In a breaker's closing mechanism a crank's roller pushes a lifter up from below; after a trip the same roller must draw the lifter down again, and this part gives it something to press on. Take the lifter's axis and the underside of its table as datum: the table is 14.6 mm thick, and its right side, 24 mm from the axis, has two M4 threads 6.9 mm up, 18 and 27 mm forward; the roller, 24 mm in diameter and 9.7 mm wide, runs along the underside with its centre between 31 and 7 mm left of the axis. The crank's return spring presses down with at most 56 N, when the roller is 7 mm left; a fixed guide reaches 13 mm forward of the axis, the crank's face lies 32.3 mm forward, a side plate stands 44 mm to the left, and we build 400 breakers a year.

The roller needs a track below it as well as above, and only spring force acts on the lower one. A strip of 3.04 mm S235, laser-cut and bent once into an L, is enough.

The upright leg is screwed to the table's side. The lower leg runs to the left under the roller, with 24.1 mm between it and the table: the roller's 24 mm and 0.1 mm of play, so it rolls freely and the lifter follows with little lost motion. The leg ends 39 mm left of the axis, 8 mm beyond the roller's furthest centre and 5 mm short of the side plate.

The strip is 17.5 mm wide. That carries the roller's whole width and still passes 0.5 mm in front of the guide and 1.3 mm behind the crank.

At its screw holes, 56 N × 32.5 mm bends a section of 8.5 × 3.04²/6 = 13 mm³ to 140 MPa, against a yield of 235.

CAD program (OpenSCAD, mm):

```openscad
// Crank jaw.

$fn = 96;

// A point given from a pivot, turned about it.
function turned(point, angle, about = [0, 0]) =
    about + [point[0] * cos(angle) - point[1] * sin(angle),
             point[0] * sin(angle) + point[1] * cos(angle)];

function polar(radius, angle, about = [0, 0]) = turned([radius, 0], angle, about);

function span(size, middle = 0) = [middle - size / 2, middle + size / 2];

function heading(a, b) = atan2(b[1] - a[1], b[0] - a[0]);

// The angle of a triangle between its sides a and b.
function corner(a, b, opposite) = acos((a * a + b * b - opposite * opposite) / (2 * a * b));

function arc(radius, from, to, about, steps = 24) =
    [for (i = [0:steps]) polar(radius, from + (to - from) * i / steps, about)];

GA11 = 3.04;
CLEAR_4 = 4.5;
RUN = 0.05;
LOWER_Z = 338;
HINGE = [-130, LOWER_Z];
OPENING = 17;
CROSSBAR = [-44, 80];
SHAFT_Z = 346;
CRANK_R = 31;
CRANK_START = 193;
CRANK_ROLLER_D = 24;
CRANK_PIN_XZ = polar(CRANK_R, CRANK_START, [0, SHAFT_Z]);
TOGGLE_PIVOT = [-330, 419.5];
TOGGLE_L = 50;
LINK_L = 106.5;
KNEE_ROLLER_D = 28;
BAR_OPEN = turned(CROSSBAR, OPENING, HINGE);
KNEE_OPEN = polar(TOGGLE_L,
                  heading(TOGGLE_PIVOT, BAR_OPEN) - corner(TOGGLE_L, norm(BAR_OPEN - TOGGLE_PIVOT), LINK_L),
                  TOGGLE_PIVOT);
LIFTER_Y = -283;
TABLE_X = [-43.6, 24];
TABLE_Y = [-314, -265];
CRANK_SLOT_Z = span(CRANK_ROLLER_D + 2 * RUN, CRANK_PIN_XZ[1]);
KNEE_SLOT_Z = span(KNEE_ROLLER_D + 2 * RUN, KNEE_OPEN[1]);
TABLE_Z = [CRANK_SLOT_Z[1], KNEE_SLOT_Z[0]];
CRANK_JAW_SCREWS = [for (y = [-310, -301]) [y, 358]];
LIFTER_AT = [0, LIFTER_Y, TABLE_Z[0]];

JAW_W = 17.5;
eps = 0.01;

// The section of the bent sheet, seen from the front.
module section() {
    x = TABLE_X[1];
    z = CRANK_SLOT_Z[0];
    end = -CRANK_R - 8;
    bend = [x - GA11, z + GA11];
    polygon(concat(
        [[x + GA11, TABLE_Z[1]]],
        arc(2 * GA11, 0, -90, bend),
        [[end, z - GA11], [end, z]],
        arc(GA11, -90, 0, bend),
        [[x, TABLE_Z[1]]]
    ));
}

module jaw() {
    difference() {
        translate([0, TABLE_Y[0] + JAW_W, 0])
            rotate([90, 0, 0])
                linear_extrude(JAW_W)
                    section();
        for (p = CRANK_JAW_SCREWS)
            translate([TABLE_X[1] - eps, p[0], p[1]])
                rotate([0, 90, 0])
                    cylinder(d = CLEAR_4, h = GA11 + 2 * eps);
    }
}

translate(-LIFTER_AT)
    jaw();
```
